An angle sensor sits on the outside of a knee hinge under a plastic cover. This part carries sensor, cover and cord clamp. The datum is the hinge axis; x points along the calf tube away from the foot, y upward.

- It is welded to the flat outer face of the hinge eye, 21.4 mm across. The calf tube's surface lies 1 mm behind that face.
- On the axis, a bush flange of 18 mm and a turning pin head of 16 mm must stay free.
- M3 threads: sensor post at (13.5, −7), cover screw at (−34, 0), cord clamp at (−14, −4.5).
- A pressed 3 mm dowel at (−13.5, 7) keeps the sensor's body from turning.
- Inside the cover there are 20 mm round the axis; toward the foot it narrows to 18 mm width at x = −40.
- Loads: tugs on the cord and knocks on the cover.
- Wanted: 1,200 a year.

Every interface lies in one plane, so a flat plate does the job: 3 mm S235, laser-cut, weldable to the eye and chromed with it. Three millimetres give an M3 screw six turns of thread.

The centre hole is 19 mm. It clears the bush flange by 0.5 mm all round and still leaves a ring 1.2 mm wide resting on the eye's face, which sets the plate square before welding.

Round the axis the plate is a 38 mm disc, which holds post, dowel and clamp and stays inside the cover. A tail tapers from it to 9 mm at x = −40 and carries the cover's far screw. It runs over the calf tube with the 1 mm gap.

The three threads are tapped. The dowel's hole is reamed to 2.98 mm for a press fit, since play there would show up as an error in the knee angle.

The model, in CadQuery:

```python
"""Sensor base."""

import cadquery as cq

NOSE_SCREW = (-34, 0)
POST = (13.5, -7)
GUIDE_PIN = (-13.5, 7)
GUIDE_HOLE = 2.98
SENSOR_BASE_T = 3
SENSOR_CORD = (-20, 15)
CLAMP_REACH = 6
CORD_SCREW = (SENSOR_CORD[0] + CLAMP_REACH, -4.5)

nose = (
    cq.Workplane("XY")
    .polyline([(-40, -4.5), (-9, -16), (-9, 16), (-40, 4.5)])
    .close()
    .extrude(SENSOR_BASE_T)
    .edges("|Z")
    .edges("<X")
    .fillet(3)
)

result = (
    cq.Workplane("XY")
    .circle(19)
    .extrude(SENSOR_BASE_T)
    .union(nose)
    .faces(">Z")
    .workplane(origin=(0, 0, 0))
    .hole(2 * 9.5)
    .pushPoints([NOSE_SCREW, POST, CORD_SCREW])
    .hole(2 * 1.5)
    .pushPoints([GUIDE_PIN])
    .hole(GUIDE_HOLE)
)
```
